- Stops a drone's propeller shaft from dropping through its bearings, while leaving it free to turn.
- Sits on a 1.47 mm ground steel shaft, up to 4,900 rpm.
- Below: the flat top of a bronze bushing, whose 1.5 mm bore opens to 1.7 mm at the face. Datum is this face.
- Above: a plastic adapter fixed to the shaft, lower face at 6.5 mm.
- Play wanted between the two faces: 0.2 mm.
- Around it, up to 6 mm: a 4.1 mm bore that does not turn.
- It carries the rotor's 3 g when the craft stands, and no flight thrust.
- Required: 400,000 a year.

The gap of 6.5 mm less 0.2 mm of play gives a length of 6.3 mm. Nothing else here needs a close size, so the part is a plain length of drawn stainless 304 tube, cut and then tumbled to take off the burrs.

A bore of 1.6 mm drops over the 1.47 mm shaft without pressing. The outside is 2.2 mm: it overlaps the bushing's 1.7 mm mouth all round, and clears the 4.1 mm bore by almost 1 mm a side. The sleeve may turn with the shaft or stand still; at 0.03 N either face can rub without harm. Stainless does not rust when damp grass gets near it.

CAD program (CadQuery, mm):

```python
"""Spacer sleeve. The datum, the bushing's top face, lies at z = 10; the sleeve is drawn up against the adapter, with the play below it."""

import cadquery as cq

END_PLAY = 0.2
BUSH_L = 2
UPPER_BUSH_Z = 8
SLEEVE_D, SLEEVE_BORE = 2.2, 1.6
ADAPTER_Z = 16.5

sleeve_z = UPPER_BUSH_Z + BUSH_L + END_PLAY

sleeve = (
    cq.Workplane("XY", origin=(0, 0, sleeve_z))
    .circle(SLEEVE_D / 2)
    .circle(SLEEVE_BORE / 2)
    .extrude(ADAPTER_Z - sleeve_z)
)

result = sleeve
```
